Nine wheels a year are needed for the last gear stage of an ankle rehabilitation robot, which swings a crank through about 62°. The wheel meshes at 41 mm centres with a hardened pinion of 14 teeth, module 1, 20° and +0.3 profile shift, and sits on a 20 mm shaft with a 6 x 6 key. Axially, from the gear cover's inner face, the neighbouring wheel ends 17 mm behind; the shaft's 22.5 mm collar starts 0.5 mm beyond, inside a 34 mm bore of the cover. It also carries the crank's end stop: a hardened 6 x 16 mm pin at 26 mm radius, 45° from the key (anticlockwise, seen from the cover), whose end must reach 4 mm into the cover's groove. Torque is 49 N m rated and 74 N m at peak, also against the stop, in grease.

Centres of 41 mm and a 14-tooth pinion leave 68 teeth, with -0.3 of shift to match. The rated torque puts 49 N m / 34 mm = 1,440 N on the teeth. Over a 15 mm face that is about 1,370 MPa of contact pressure, too much for a soft or merely tempered wheel, so it is case-hardened 16MnCr5.

The toothed face stops 1 mm short of both the cover and the neighbouring wheel. A 28 mm hub runs on another 1.5 mm, to meet the shaft's collar inside the cover's bore.

The stop pin sees 74 N m / 26 mm = 2.8 kN. Its hole is ground 11 mm deep, with 0.5 mm of drilled room below, so the pin is pressed to a height and not to the bottom: 5 mm of it stands out, 1 mm of gap and 4 mm in the groove.

The blank is turned, drilled, broached and hobbed. Hardening distorts it, so bore and pin hole are ground afterwards for their press fits.

The model, in build123d:

```python
"""Output gear.

z = 0 is the face toward the neighbouring wheel, and +z points to the gear cover, whose inner face lies at z = 16. The key is on +x.
Values named _AT are stations along the drive, where the cover's inner face is at 182.
"""

import math
from dataclasses import dataclass
from build123d import *

def polar(radius, angle):
    return (radius * math.cos(math.radians(angle)), radius * math.sin(math.radians(angle)))


def top(z):
    return Plane.XY.offset(z)


PITCH = {3: 0.5, 4: 0.7, 5: 0.8, 6: 1, 8: 1.25, 10: 1.5, 12: 1.75}


@dataclass
class Holes:
    """A pattern of holes that enter through a face. Spots are (x, y) of the piece on a top or bottom face."""

    face: Plane
    spots: list
    d: float
    depth: float
    kind: str = "drill"  # drill, ream or tap
    through: bool = True
    bore: tuple = None  # counterbore: diameter, depth
    sink: float = 0  # countersink's diameter
    pitch: float = 0

    @property
    def mouths(self):
        level = abs(self.face.z_dir.Z) > 0.999
        return [Vector(x, y, self.face.origin.Z) if level else self.face.from_local_coords((x, y)) for x, y in self.spots]

    @property
    def lead(self):
        return self.pitch or PITCH[self.d]

    @property
    def core(self):
        """Diameter of the drill."""
        return round(self.d - (self.lead if self.kind == "tap" else 0.2 if self.kind == "ream" else 0), 2)

    @property
    def drilled(self):
        """Depth of the full drill: a blind thread or reamed hole has room below it."""
        return self.depth + (0 if self.through or self.kind == "drill" else 0.5 if self.kind == "ream" else 2.5 * self.lead)


EDGE = 0.5  # chamfer of edges and lead-ins
KEYS = {4: (8, 2.5, 1.8), 6: (16, 3.5, 2.8)}  # DIN 6885 by width: length, depth in the shaft, in the hub
FIRST_MODULE, SECOND_MODULE, FIRST_SHIFT, SECOND_SHIFT, BACKLASH = 0.7, 1, 0.4, 0.3, 0.08  # shifts and backlash in modules
ROTOR_TEETH, COUNTER_TEETH, PINION_TEETH, OUTPUT_TEETH = 12, 65, 14, 68
MODULE = {ROTOR_TEETH: FIRST_MODULE, COUNTER_TEETH: FIRST_MODULE, PINION_TEETH: SECOND_MODULE, OUTPUT_TEETH: SECOND_MODULE}
SHIFT = {ROTOR_TEETH: FIRST_SHIFT, COUNTER_TEETH: -FIRST_SHIFT, PINION_TEETH: SECOND_SHIFT, OUTPUT_TEETH: -SECOND_SHIFT}
OUTPUT_GEAR_AT = 166
OUTPUT_TEETH_W = 15
GEAR_BORE = 20
COLLAR_AT = 182.5
STOP_R = 26
STOP_HOLE_D = 5.98  # the m6 pin is pressed into it
STOP_ANGLE = 45  # from the key; opposite the mesh, the pin's force at a stop would add in full to the teeth's on the shaft's bearing


def section(*corners):
    """The corners as (radius, z, arc), with their chamfers cut."""
    spots = [Vector(c[0] / 2, c[1]) for c in corners]
    out = []
    for k, (here, corner) in enumerate(zip(spots, corners)):
        size, arc = (*corner[2:], 0, 0)[:2]
        cut = [here + (other - here).normalized() * size for other in (spots[k - 1], spots[(k + 1) % len(spots)])] if size else [here]
        out += [(p.X, p.Y, arc) for p in cut]
    return out


def tip_d(teeth):
    return MODULE[teeth] * (teeth + 2 + 2 * SHIFT[teeth])


OUTPUT_GEAR_L = COLLAR_AT - OUTPUT_GEAR_AT
OUTPUT_GEAR = section(
    (GEAR_BORE, 0, 0.3), (tip_d(OUTPUT_TEETH), 0, 0.3), (tip_d(OUTPUT_TEETH), OUTPUT_TEETH_W, 0.3), (28, OUTPUT_TEETH_W),
    (28, OUTPUT_GEAR_L, EDGE), (GEAR_BORE, OUTPUT_GEAR_L, EDGE))
STOP_PIN_HOLE = Holes(top(OUTPUT_TEETH_W), [polar(STOP_R, STOP_ANGLE)], STOP_HOLE_D, 11, "ream", False)
DOWN = (Align.CENTER, Align.CENTER, Align.MAX)


def drill(*patterns):
    for holes in patterns:
        with Locations(*[Plane(mouth, z_dir=holes.face.z_dir) for mouth in holes.mouths]):
            Cylinder(holes.d / 2, holes.depth, align=DOWN, mode=Mode.SUBTRACT)
            if holes.drilled > holes.depth:
                Cylinder(holes.core / 2, holes.drilled, align=DOWN, mode=Mode.SUBTRACT)
            if holes.bore:
                Cylinder(holes.bore[0] / 2, holes.bore[1], align=DOWN, mode=Mode.SUBTRACT)
            if holes.sink:
                Cone(holes.d / 2, holes.sink / 2, (holes.sink - holes.d) / 2, align=DOWN, mode=Mode.SUBTRACT)


def half_section(corners):
    with BuildSketch(Plane.XZ, mode=Mode.PRIVATE) as half:
        with BuildLine():
            for (r0, z0, arc), (r1, z1, _) in zip(corners, corners[1:] + corners[:1]):
                if arc:
                    ThreePointArc((r0, z0), Vector(r0 + r1, z0 + z1).normalized() * arc, (r1, z1))
                else:
                    Line((r0, z0), (r1, z1))
        make_face()
    return half.sketch


def turned(corners):
    revolve(half_section(corners), axis=Axis.Z)


def tooth_gaps(teeth):
    """The gaps of an involute wheel of 20 degrees, with a tooth on +x."""
    module, pressure = MODULE[teeth], math.radians(20)
    pitch_r = module * teeth / 2
    base_r, root_r, outer_r = pitch_r * math.cos(pressure), tip_d(teeth) / 2 - 2.25 * module, tip_d(teeth) / 2 + 0.1 * module
    width = module * (math.pi / 2 - 2 * SHIFT[teeth] * math.tan(pressure) + BACKLASH)

    def flank(r):
        roll = math.acos(min(base_r / r, 1))
        half = width / (2 * pitch_r) - (math.tan(pressure) - pressure) + math.tan(roll) - roll
        return Vector(*polar(r, math.degrees(half)))

    low_r = max(base_r, root_r + 0.3 * module)
    side = [flank(low_r + (outer_r - low_r) * k / 3) for k in range(4)]
    floor = Vector(root_r, side[0].Y * root_r / low_r - 0.15 * module)
    other = [Vector(p.X, -p.Y) for p in side]
    with BuildSketch(mode=Mode.PRIVATE) as gap:
        with BuildLine():
            Spline(*side)
            Spline(*other)
            Polyline(side[0], floor, (floor.X, -floor.Y), other[0])
            Polyline(side[-1], (outer_r + module, 0), other[-1])
        make_face()
    return [Rot(0, 0, 360 * (k + 0.5) / teeth) * gap.face() for k in range(teeth)]


def hob(teeth, z0, z1):
    extrude([Pos(0, 0, z0) * gap for gap in tooth_gaps(teeth)], amount=z1 - z0, dir=(0, 0, 1), mode=Mode.SUBTRACT)


def keyway(width, bore, z0, z1):
    """A DIN 6885 keyway through a hub, toward +x."""
    with Locations((0, 0, z0)):
        Box(bore / 2 + KEYS[width][2], width, z1 - z0, align=(Align.MIN, Align.CENTER, Align.MIN), mode=Mode.SUBTRACT)


with BuildPart() as gear:
    turned(OUTPUT_GEAR)
    keyway(6, GEAR_BORE, 0, OUTPUT_GEAR_L)
    hob(OUTPUT_TEETH, 0, OUTPUT_TEETH_W)
    drill(STOP_PIN_HOLE)

result = gear.part
```
